- Holds down a 42 kg battery in the drawer of a mobile robot, together with a second strap, and keeps it from sliding endwise.
- The battery is 520 mm long and 200 mm high, and stands on a 3 mm mat on the drawer's floor.
- M6 threads wait in that floor, 277 mm either side of the battery's middle, on the strap's centre line.
- Soft pads go between strap and lid, 6 mm thick when free and meant to work at 4 mm.
- The battery's plug stands out of one end. Its side is 19 mm from the strap's centre line.
- Endwise knock: 1 g, or 412 N shared by both straps.
- Mechanics remove it with a hex key. The air is humid.
- Yearly need: 120.

One bent strip does both jobs. Its back presses on the lid and its legs stop the ends. It is 30 × 2 mm flat bar in S235, bent four times, drilled and zinc plated.

The legs stand 522 mm apart inside, so the battery drops in with 1 mm to spare at each end. The back's underside is 207 mm above the drawer: 3 for the mat, 200 for the battery and 4 for the squeezed pad.

A knock enters at the battery's lower edge, just above the feet, so the thin legs hardly bend. The feet turn outwards by 26 mm and have 6.6 mm holes at 277 mm, where a key reaches the screws from above. At 30 mm wide, the strap passes the plug with 4 mm of room.

CAD program (OpenSCAD, mm):

```openscad
// Battery strap. Its legs stop the battery's ends, and its back squeezes two pads onto the lid.

$fn = 96;

SIDES = [-1, 1];
CLEAR_M6 = 6.6;
SHEET = 2;
BATTERY = [520, 240, 200];
MAT_T = 3;
STRAP_W = 30;
STRAP_FOOT = 26;
STRAP_HOLE = 16;
STRAP_PLAY = 1;
PAD_SQUEEZED = 4;

half = BATTERY[0] / 2 + STRAP_PLAY;
top = MAT_T + BATTERY[2] + PAD_SQUEEZED;
reach = half + STRAP_FOOT;
eps = 1;
margin = 20;

// The space under the strap: the battery's outline standing on the floor, with the bends rounded.
module under_strap() {
    offset(r = SHEET) offset(delta = -SHEET)
        offset(r = -2 * SHEET) offset(delta = 2 * SHEET)
            union() {
                translate([-half, -margin]) square([2 * half, top + margin]);
                translate([-reach - margin, -margin]) square([2 * (reach + margin), margin]);
            }
}

// The section of the bent sheet; the inside radius is one thickness.
module folded(t) {
    intersection() {
        difference() {
            offset(delta = t) under_strap();
            under_strap();
        }
        translate([-reach, -eps]) square([2 * reach, top + t + 2 * eps]);
    }
}

module holes(d, points) {
    for (p = points)
        translate([p[0], p[1], p[2] - eps]) cylinder(d = d, h = SHEET + 2 * eps);
}

difference() {
    rotate([90, 0, 0])
        linear_extrude(height = STRAP_W, center = true)
            folded(SHEET);
    holes(CLEAR_M6, [for (s = SIDES) [s * (half + STRAP_HOLE), 0, 0]]);
}
```
